This is the top panel of a wall-type control cabinet on a crane-hung lifter. Back and sides already exist as one bent sheet.

Datum: the back's outer face at mid-width; u across, w forward, heights from the cabinet's middle.
- Cabinet outside: 380 wide, 134 deep, top face at 170. Sheet 1.5 thick; 377 clear between the sides, inner bend radius 1.5.
- The sides have front lips 20 wide, mitred at 45° at the corners. Each lip's inner edge carries a rim that points forward to w 144.5.
- The door's sponge seal is 10 wide, its face at w 142.5, and runs along that rim all round.
- The supply cable enters through an M20 gland at u -152, w 38.
- Dust and dripping water must stay out.
- 30 a year.

The roof has to continue the frame that the sides begin, so it gets the same front: a 20 mm lip bent down, then a rim bent forward. The rim ends at w 144.5 and so sinks 2 mm into the door's seal. Water that runs off the roof and down the lip meets the rim, which leads it aside before it reaches the opening.

The panel fits between the sides with 0.2 mm at each edge for the weld, so it is 376.6 mm wide. Its two rear corners are rounded 1.5 mm to sit in the bends of the back. The lip's ends are cut at 45° to meet the side lips, also with a narrow seam.

Left open, the two front corners would let water in. The bends of roof and side stop short of each other there, which leaves a 3 mm notch at the outer corner and a hole about 3 mm square at the foot of the rim, outside the door's seal and just where the rim leads the water. Powder can't bridge these: before coating, both are filled with TIG weld against a copper backing, the mitre between them is welded along its whole length, and the ends of the rims are welded together up to w 144.5 and dressed smooth for the seal. The welds on the lip are ground flush, since the shut door's edge stands only 1 mm in front of it.

A 20.5 mm hole takes the M20 gland.

I use 1.5 mm DC01, the thickness of the other sheets, because it bends tightly and welds without a step. One laser blank and two bends need no tooling. Powder coating follows the welding and covers the seams.

The model, in build123d:

```python
"""Cabinet roof. x is u, y is the height from the cabinet's middle, and z is w, so the roof's top looks toward +y."""

import math
from build123d import *

CABINET = (380, 340, 134)
SHEET = 1.5
BEND_R = 1.5
SEAM = 0.2
LIP = 20
RIM = 10.5
BEND_ZONE = BEND_R + SHEET
GLAND_HOLE = 20.5
TOP_GLAND = (-152, 38)
ROOT2 = math.sqrt(2)
LOW = (Align.CENTER, Align.CENTER, Align.MIN)
CUT = Mode.SUBTRACT


def rod(d, start, end, mode=Mode.ADD):
    way = Vector(end) - Vector(start)
    with Locations(Plane(origin=start, z_dir=way)):
        Cylinder(d / 2, way.length, align=LOW, mode=mode)


def bore(d, start, end):
    rod(d, start, end, CUT)


def block(x0, x1, y0, y1, z0, z1, mode=Mode.ADD):
    with Locations((x0, y0, z0)):
        Box(x1 - x0, y1 - y0, z1 - z0, align=Align.MIN, mode=mode)


def folded(points, plane, width):
    """A strip of sheet along a line of its outer face, which turns left; bent at BEND_R."""
    with BuildSketch(plane) as section:
        with BuildLine():
            outer = FilletPolyline(*points, radius=BEND_ZONE)
            offset(amount=SHEET, side=Side.LEFT)
        make_face()
    return extrude(section.sketch, width / 2, both=True, mode=Mode.PRIVATE)


def return_lip(length, wall):
    """The mitred lip at the front of a wall whose outer face is y = wall, with the rim that meets the gasket."""
    depth, edge = CABINET[2], wall - LIP
    mitre, flat = length / 2 - BEND_ZONE - SEAM * ROOT2, LIP - 2 * BEND_ZONE
    with BuildPart() as lip:
        add(folded([(wall, depth - 2 * BEND_ZONE), (wall, depth), (edge + BEND_ZONE, depth)], Plane.YZ, length - 2 * BEND_ZONE))
        with BuildSketch(Plane.XY.offset(depth)):
            Polygon((mitre, wall - BEND_ZONE), (mitre - flat, edge + BEND_ZONE), (length, edge + BEND_ZONE), (length, wall - BEND_ZONE), align=None)
            mirror(about=Plane.YZ)
        extrude(amount=-SHEET, mode=CUT)
        add(folded([(edge, depth + RIM), (edge, depth - SHEET), (edge + 2 * BEND_ZONE, depth - SHEET)], Plane.YZ, length - 2 * (LIP + SEAM)))
    return lip.part


ROOF_HOLES = [TOP_GLAND]
holes = ROOF_HOLES

width, height, depth = CABINET
with BuildPart() as panel:
    half = width / 2 - SHEET - SEAM
    block(-half, half, height / 2 - SHEET, height / 2, SHEET, depth - BEND_ZONE)
    fillet(panel.edges().filter_by(Axis.Y).group_by(Axis.Z)[0], BEND_R)
    add(return_lip(width, height / 2))  # the gaps at its corners are filled with weld before coating; the weld isn't drawn
    for u, w in holes:
        bore(GLAND_HOLE, (u, height / 2, w), (u, height / 2 - SHEET, w))

result = panel.part
```
